Once in each stride, this part of a cord pulley tips a sprung pawl onto its ratchet, against a detent force of 0.8 N. Heights are from the pulley's face: it sits on a hub with 16 round lobes of 0.95 mm radius, centred at 8.2 mm from the axis, in the first 1 mm; a second such ring and the ratchet, 11.3 mm in radius, fill the hub up to 5.5 mm, and a cover lies at 6.6 mm. The pawl spans 2.5 to 5.5 mm and must be touched by a round of 2.4 mm diameter centred at 16.2 mm radius, in line with a lobe, while a fixed pin begins at 18.25 mm radius; its angle has to be adjustable at assembly, it runs in PTFE grease, and 20 a year are needed.

The force is small but the timing matters, so ring, tab and pin are milled as one piece of 7075-T6. A pressed-in pin would have only 1 mm of ring to hold it.

The bore repeats the hub's 16 lobes with 0.05 mm of play. Round lobes can be cut with a small end mill, and the ring can be moved on in steps of 22.5° to set when the pawl tips in. With an outer radius of 11 mm, 1.8 mm is left outside the lobes.

A tab of 1.7 mm radius carries the pin outward, past the ratchet. It ends at 17.9 mm radius, which clears the fixed pin by 0.35 mm. The pin rises 5.5 mm from the ring's back: it meets the pawl over its full width and stays 1.1 mm short of the cover.

CAD program (CadQuery, mm):

```python
"""Engage ring."""

import math
import cadquery as cq

SPLINES = 16
SPLINE_R = 8.2
SPLINE_LOBE = 1
SPLINE_HOLLOW = 1
RING_THICK, RING_R, TAB_R, TIMING_PIN = 1, 11, 1.7, 2.4
ENGAGE_AT = (16.2, 175)  # radius, angle
RATCHET_WIDE = 3.5


def spot(radius, angle):
    return radius * math.cos(math.radians(angle)), radius * math.sin(math.radians(angle))


def spline_outline():
    """The round lobes on which the timing rings and the ratchet are set."""
    half = 180 / SPLINES
    x, y = spot(SPLINE_R, half)
    reach = SPLINE_LOBE + SPLINE_HOLLOW
    hollow_r = x + math.sqrt(reach**2 - y**2)  # radius on which the hollows are centred

    # where a lobe runs on to the next hollow, from the middle of the lobe
    hx, hy = spot(hollow_r, half)
    tx = SPLINE_R + (hx - SPLINE_R) * SPLINE_LOBE / reach
    ty = hy * SPLINE_LOBE / reach
    join_r, join_angle = math.hypot(tx, ty), math.degrees(math.atan2(ty, tx))

    outline = cq.Workplane("XY").moveTo(*spot(join_r, ENGAGE_AT[1] - join_angle))
    for k in range(SPLINES):
        angle = ENGAGE_AT[1] + 360 * k / SPLINES
        outline = outline.threePointArc(
            spot(SPLINE_R + SPLINE_LOBE, angle), spot(join_r, angle + join_angle)
        ).threePointArc(
            spot(hollow_r - SPLINE_HOLLOW, angle + half), spot(join_r, angle + 2 * half - join_angle)
        )
    return outline.close()


def ring_outline(at):
    radius, angle = at
    lean = math.degrees(math.acos((RING_R - TAB_R) / radius))
    x, y = spot(*at)

    def tab_spot(a):
        dx, dy = spot(TAB_R, a)
        return x + dx, y + dy

    return (
        cq.Workplane("XY")
        .moveTo(*spot(RING_R, angle + lean))
        .threePointArc(spot(RING_R, angle + 180), spot(RING_R, angle - lean))
        .lineTo(*tab_spot(angle - lean))
        .threePointArc(tab_spot(angle), tab_spot(angle + lean))
        .close()
    )


at = ENGAGE_AT
high = 2 * RING_THICK + RATCHET_WIDE

pin = cq.Workplane("XY").moveTo(*spot(*at)).circle(TIMING_PIN / 2).extrude(high)

result = (
    ring_outline(at)
    .extrude(RING_THICK)
    .union(pin)
    .cut(spline_outline().extrude(RING_THICK))
)
```
